This plate joins the closing toggle of a three-pole circuit breaker to its switching shaft. Two sit on the shaft, one on each side of the middle pole's coupler, so we need 8,000 a year.

Measure from the axis of the 25 mm shaft. The coupler's 8 mm pin is at 32 mm radius. The toggle's 8 mm pin is at 24 mm, 28.95° round from it. Both pins turn in the plate, while the shaft must turn with it, through 51°.

Closed, the toggle pushes with 1.8 kN at a 20 mm lever, shared by the two plates.

Between the coupler and the toggle's links there is 5.6 mm for the plate. Those links sweep over the ends of the coupler pin, so nothing may project there. That pin must still be held endways, and goes in once the plates are on the shaft. The housing clears a radius of 42.8 mm. Indoor use, greased once.

The plate has to carry 0.9 kN in a 5.6 mm gap. I blank it from 5 mm S355, which leaves 0.3 mm on each side and welds well to the shaft. The weld goes on the coupler's side only, where the coupler stays 23 mm from the shaft's axis, clear of the hub. On the other side the closed toggle's links pass 0.3 mm from both plate and shaft, and would strike a bead. Pressure in a pin hole is 900/(8 × 5) = 23 MPa.

The shaft hole is 25.1 mm and the hub 36 mm across. The pin holes are 8.1 mm, for running play. A 10 mm radius round the coupler pin brings the reach to 42 mm, inside the housing's 42.8.

A clip on the coupler pin would be 0.7 mm thick, and only 0.3 mm is free. So I drill a 2 mm hole edgewise through the plate, 35.55 mm from the shaft's axis. It cuts into the edge of the pin hole, where a small keeper pin can lie in a groove of the coupler pin. One keeper is enough, but both plates get the hole and stay the same part.

CAD program (CadQuery, mm):

```python
"""Middle crank."""

import math
import cadquery as cq

PLAY = 0.1  # play of a running pin


def polar(centre, radius, angle):
    return centre[0] + radius * math.cos(math.radians(angle)), centre[1] + radius * math.sin(math.radians(angle))


def heading(a, b):
    return math.degrees(math.atan2(b[1] - a[1], b[0] - a[0]))


def turned(point, centre, angle):
    return polar(centre, math.dist(centre, point), heading(centre, point) + angle)


def swing(centre, a, b):
    """The angle about centre from a to b."""
    return (heading(centre, b) - heading(centre, a) + 180) % 360 - 180


def meet(a, to_a, b, to_b, side):
    """The pin that joins a link from a to a link from b, left (1) or right (-1) of the line from a to b."""
    span = math.dist(a, b)
    return polar(a, to_a, heading(a, b) + side * math.degrees(math.acos((to_a**2 + span**2 - to_b**2) / (2 * to_a * span))))


CARRIER_PIVOT = (185, 128)
CARRIER_EYE = (162, 203)
CARRIER_OPEN = 18
SHAFT = (103, 235)
SHAFT_D = 25
CRANK_R = 32
CRANK_T = 5
TOGGLE_ARM = 24
COUPLER_L = 39
CRANK_END_R = 10
KEEPER_D = 2
KEEPER_R = CRANK_R + 3.55
CARRIER_PIN = turned(CARRIER_EYE, CARRIER_PIVOT, CARRIER_OPEN)
CRANK_PIN = meet(SHAFT, CRANK_R, CARRIER_PIN, COUPLER_L, -1)
TOGGLE_HEAD = polar(SHAFT, TOGGLE_ARM, -62)


def belt(*discs):
    """The outline drawn tight, anticlockwise, round (centre, radius) discs."""
    runs = []
    for (a, ra), (b, rb) in zip(discs, discs[1:] + discs[:1]):
        out = heading(a, b) - 90 + math.degrees(math.asin((ra - rb) / math.dist(a, b)))
        runs.append((polar(a, ra, out), polar(b, rb, out), out))
    outline = cq.Workplane("XZ").moveTo(*runs[-1][1])
    for (centre, r), (_, _, before), (leave, reach, after) in zip(discs, runs[-1:] + runs, runs):
        turn = (after - before) % 360
        outline = outline.threePointArc(polar(centre, r, before + turn / 2), leave).lineTo(*reach)
    return outline.close()


def crank(r, t, *arms):
    """A hub on the switching shaft with arms to (place, radius, hole); the first lies along x."""
    body = cq.Workplane("XZ").circle(r).extrude(t / 2, both=True)
    body = body.union(belt(((0, 0), 10), *[arm[:2] for arm in arms]).extrude(t / 2, both=True))
    for place, d in [((0, 0), SHAFT_D + PLAY)] + [(place, d) for place, _, d in arms]:
        body = body.cut(cq.Workplane("XZ").moveTo(*place).circle(d / 2).extrude(t, both=True))
    return body


def middle_crank_plate():
    return crank(18, CRANK_T, ((CRANK_R, 0), CRANK_END_R, 8 + PLAY), (polar((0, 0), TOGGLE_ARM, swing(SHAFT, CRANK_PIN, TOGGLE_HEAD)), 8.5, 8 + PLAY))


def make_middle_crank():
    keeper = cq.Workplane("XY", origin=(KEEPER_R, 0, -10)).circle(KEEPER_D / 2).extrude(22)
    return middle_crank_plate().cut(keeper)


result = make_middle_crank()
```
